Three monitors of 9 kg hang side by side in front of a square steel column in a treatment room. Find the member that carries them; 150 are needed a year.

With x = 0 on the column's middle, the column is 60 mm wide. The monitors' mounting plates are 125 mm square and centred at x = −435, −10 and 415 mm. At x = −770 and 560 mm stand the upright legs of a steel handle, 25 mm in diameter, which the member also has to hold. Their backs are in line with the column's front face. People swing the monitors round by that handle, and somebody may lean on its end with 500 N. All these neighbours are mild steel. The surface is wiped with disinfectant.

The load that counts is the person on the handle, not the screens. 500 N at 0.74 m from the column gives 370 N m, and the outer monitor and the beam's own weight add some 45 N m.

A box tube of 40 × 60 × 3 mm stands with its 60 mm side upright. It sees about 49 MPa and dips by about 1.3 mm under the 500 N. The closed section also resists the twist of screens that hang in front of it, and its flat sides suit both the column behind and the mounting plates in front.

It is S235, like everything that is welded to it. The tube is cut square, 1,299 mm long, and closed at each end with a plate of 40 × 60 × 3 mm, welded on all round. The outer faces of these end plates lie at x = −757.5 and 547.5 mm, 1,305 mm in all, so each meets the side of a handle leg. There are no screw holes: column, mounting plates and handle are all welded on, and the whole frame is then powder-coated against the disinfectant.

A plain tube with open ends won't do. Its end is hollow and 40 mm wide, and the leg is round and 25 mm wide. Only the top and bottom walls touch it, at a point each, which is a poor seat for the weld that holds the handle. The front 15 mm of such an end isn't covered at all, so disinfectant runs in and rusts the bare inside. The end plate keeps it out, and touches the leg over the beam's full height of 60 mm. The leg is welded to that plate down both its sides. A 5 mm hole in the underside, 30 mm from the end at x = −757.5 mm, where the beam hardly bends, vents the closed tube during welding and baking, and is plugged after coating.

CAD program (build123d, mm):

```python
"""Monitor beam.

It is drawn along z, which is the brief's x, with z = 0 on the column's middle. Its 60 mm side lies along y, which is upright in use.
"""

from build123d import *

def make_box_tube(w, h, wall, z0, z1):
    with BuildPart() as tube:
        with BuildSketch(Plane.XY.offset(z0)):
            RectangleRounded(w, h, 2 * wall)
            RectangleRounded(w - 2 * wall, h - 2 * wall, wall, mode=Mode.SUBTRACT)
        extrude(amount=z1 - z0)
    return tube.part


COLUMN = 60
CROSS_BEAM = (40, 60)
CROSS_BEAM_WALL = 3
END_PLATE_T = 3
VENT_D, VENT_INSET = 5, 30  # for welding and baking; it is plugged after coating
HANDLE_D = 25
HANDLE_Z = 1330
HANDLE_Y = -(COLUMN + HANDLE_D) / 2
HANDLE_PATH = [(-770, HANDLE_Y, 1910), (-770, HANDLE_Y, HANDLE_Z), (560, HANDLE_Y, HANDLE_Z), (560, HANDLE_Y, 1940)]
ROW_BEAM = (HANDLE_PATH[0][0] + HANDLE_D / 2, HANDLE_PATH[-1][0] - HANDLE_D / 2)
span = ROW_BEAM

def make_monitor_beam(z0, z1):
    """The tube with its two welded end plates, whose outer faces lie at z0 and z1."""
    with BuildPart() as beam:
        add(make_box_tube(*CROSS_BEAM, CROSS_BEAM_WALL, z0 + END_PLATE_T, z1 - END_PLATE_T))
        with BuildSketch(Plane.XY.offset(z0), Plane.XY.offset(z1 - END_PLATE_T)):
            RectangleRounded(*CROSS_BEAM, 2 * CROSS_BEAM_WALL)
        extrude(amount=END_PLATE_T)
        with Locations((0, -CROSS_BEAM[1] / 2, z0 + VENT_INSET)):  # the underside
            Cylinder(VENT_D / 2, 3 * CROSS_BEAM_WALL, rotation=(90, 0, 0), mode=Mode.SUBTRACT)
    return beam.part


result = make_monitor_beam(*span)
```
